Bottom deck of a quadcopter's hull; arms, legs, battery box and mast fix to it. Datum: hull centre, x right as seen from the front, y back, mm.

- M3 screws: 20 either side of each 45° diagonal at radii 92 and 144; (±50, ±146); (±124.5, ±68); (±27.2, ±65.6); (±68, -115/-45/45); (122, 44/56); (±31.8, 0); (0, ±31.8).
- 2.9 mm tapping screws, aerial bracket: (122, -44/-56).
- M4, legs: (±85/±109, ±5).
- Battery sockets, bodies 21.6 × 10.6, at (±24, 143); M2.5 screws 14 either side.
- Grommets for 10 mm holes: (-92, 32), (100, 60), (63, 135), (100, -60).
- M8 button (-117, -42); M6 aerial (-109, 48).
- Latch tongue 13 × 5 enters from below at (0, -129.6).
- Canopy inside: half width 132.3, diagonal flats 157.3 from centre, half length 161.3.
- Each arm pushes 670 N up at its outer clamp and 600 N down at its inner; each leg brings 41 N m.
- An upper plate 38 mm above, tied to this one by the arm clamps, spacers and a pillar over each leg, shares these loads.
- Lifted by hand, outdoors. 100 a year.

Nearly everything here is a hole position in one plane, so the part is a flat sheet. I choose 2 mm aluminium 6061, laser-cut, which needs no tooling at 100 a year and lets every hole be cut in one setting. Alone, a 100 mm strip of it would see 615 MPa under a leg's 41 N m, and it yields at 276. With the upper plate, 40 mm away from middle to middle, that moment becomes about 1 kN along each sheet, or 22 MPa between the screw holes of a strip as wide as the 32 mm leg bracket.

The outline follows the canopy with about 0.8 mm of gap all round, giving a plate 263 mm wide and 321 mm long. M3 and tapping screws get 3.4 mm holes and M4 screws 4.5 mm, enough to take up small errors between so many neighbours.

The latch slot is 5.4 mm wide, 0.4 mm more than the tongue. Its straight part is 13 mm long and the round ends lie beyond it, so the tongue's square corners don't catch.

Hands lift the aircraft by this rim, so the lower outside edge is chamfered by 0.4 mm after cutting. Black anodising protects the sheet outdoors.

The model, in CadQuery:

```python
"""Lower plate."""

import math
import cadquery as cq

CLEAR = {2.5: 2.9, 3: 3.4, 4: 4.5}
ARM_ANGLES = (315, 45, 135, 225)  # front right, rear right, rear left, front left
PLATE_T = 2
HULL_HALF_W, HULL_DIAGONAL, NOSE_HALF_W, HULL_HALF_L = 134, 159, 68, 163  # the tail repeats the nose
NOSE_CORNER_R, SIDE_CORNER_R = 40, 19
LOWER_INSET = 2.5
RIM_CHAMFER = 0.4  # under the lower plate, where the aircraft is lifted by hand
CLAMP_RS = (92, 144)
CLAMP_PITCH = 40
SPACER_AT = (50, 146)
TRAY_SCREW_R = 71
POST_AT = (124.5, 68)
GROMMET_HOLE = 10
GROMMETS = ((-92, 32), (100, 60), (63, 135), (100, -60))  # speaker supply, GNSS lead, speaker control, telemetry coax
BUTTON_AT, BUTTON_HOLE = (-117, -42), 8.3
AERIAL_AT = (-109, 48)
AERIAL_HOLE = 6.3
SOCKET_AT, SOCKET_HOLE, SOCKET_PITCH = (24, 143), (22, 11), 28  # XT90E-M panel plugs, with a finger's room between them
PDB_SQUARE = 45
PDB_HOLE_R = PDB_SQUARE / math.sqrt(2)
LEG_X = 99
BRACKET_SCREWS = [(x, y) for x in (-14, 10) for y in (-5, 5)]
BOX_W = 146
PANEL_T = 2
BOX_INSIDE = BOX_W - 2 * PANEL_T
RAIL_W = 6
RAIL_X = (BOX_INSIDE - RAIL_W) / 2
RAIL_UPRIGHT = (-115, -45, 45)
PACK_FRONT = -125.5
STRAP_W = 13
STRAP_T = 5
STRAP_PLAY = 0.4
CHANNEL_LIP = 1.5
CHANNEL_T = STRAP_T + 0.2
STRAP_BACK = CHANNEL_LIP + (CHANNEL_T - STRAP_T) / 2
MAST_SCREWS = [(122, 44), (122, 56)]
WHIP_SCREWS = [(x, -y) for x, y in MAST_SCREWS]


def polar(r, angle):
    return r * math.cos(math.radians(angle)), r * math.sin(math.radians(angle))


def circle_of(r, count, start=0):
    return [polar(r, start + k * 360 / count) for k in range(count)]


def corners(x, y):
    return [(a * x, b * y) for a in (-1, 1) for b in (-1, 1)]


def on_arms(r, across):
    return [(r * c - across * s, r * s + across * c) for c, s in (polar(1, a) for a in ARM_ANGLES)]


CLAMP_BOLTS = [p for r in CLAMP_RS for s in (-1, 1) for p in on_arms(r, s * CLAMP_PITCH / 2)]
RIM_SPACERS, TRAY_SPACERS = corners(*SPACER_AT), corners(*polar(TRAY_SCREW_R, 67.5))
RIM_SCREWS = RIM_SPACERS + corners(*POST_AT)
RAIL_SCREWS = [(s * RAIL_X, y) for s in (-1, 1) for y in RAIL_UPRIGHT]
LEG_SCREWS = [(s * (LEG_X + x), y) for s in (-1, 1) for x, y in BRACKET_SCREWS]
PDB_SCREWS = circle_of(PDB_HOLE_R, 4)
SOCKETS = [(s * SOCKET_AT[0], SOCKET_AT[1]) for s in (-1, 1)]
SOCKET_SCREWS = [(x + s * SOCKET_PITCH / 2, y) for x, y in SOCKETS for s in (-1, 1)]


def hull_plate(inset):
    reach = HULL_DIAGONAL * math.sqrt(2)
    (nx, ny), (sx, sy) = (NOSE_HALF_W, reach - NOSE_HALF_W), (HULL_HALF_W, reach - HULL_HALF_W)
    return (
        cq.Workplane("XY")
        .moveTo(nx, -ny)
        .lineTo(sx, -sy)
        .lineTo(sx, sy)
        .lineTo(nx, ny)
        .threePointArc((0, HULL_HALF_L), (-nx, ny))
        .lineTo(-sx, sy)
        .lineTo(-sx, -sy)
        .lineTo(-nx, -ny)
        .threePointArc((0, -HULL_HALF_L), (nx, -ny))
        .close()
        .offset2D(-inset)
        .extrude(PLATE_T)
        # the inset takes its width off the corner radii
        .edges("|Z and (not (<X or >X))")
        .fillet(NOSE_CORNER_R - inset)
        .edges("|Z and (<X or >X)")
        .fillet(SIDE_CORNER_R - inset)
    )


plate = hull_plate(LOWER_INSET).faces("<Z").edges().chamfer(RIM_CHAMFER)

for d, places in (
    (CLEAR[3], CLAMP_BOLTS + RIM_SCREWS + TRAY_SPACERS + RAIL_SCREWS + PDB_SCREWS + MAST_SCREWS + WHIP_SCREWS),
    (CLEAR[4], LEG_SCREWS),
    (CLEAR[2.5], SOCKET_SCREWS),
    (GROMMET_HOLE, GROMMETS),
    (BUTTON_HOLE, [BUTTON_AT]),
    (AERIAL_HOLE, [AERIAL_AT]),
):
    plate = plate.cut(cq.Workplane("XY").pushPoints(places).circle(d / 2).extrude(PLATE_T))

sockets = cq.Workplane("XY").pushPoints(SOCKETS).rect(*SOCKET_HOLE).extrude(PLATE_T).edges("|Z").fillet(2)
strap_slot = (
    cq.Workplane("XY")
    .center(0, PACK_FRONT - STRAP_BACK - STRAP_T / 2)
    .slot2D(STRAP_W + STRAP_T + STRAP_PLAY, STRAP_T + STRAP_PLAY)
    .extrude(PLATE_T)
)

result = plate.cut(sockets).cut(strap_slot)
```
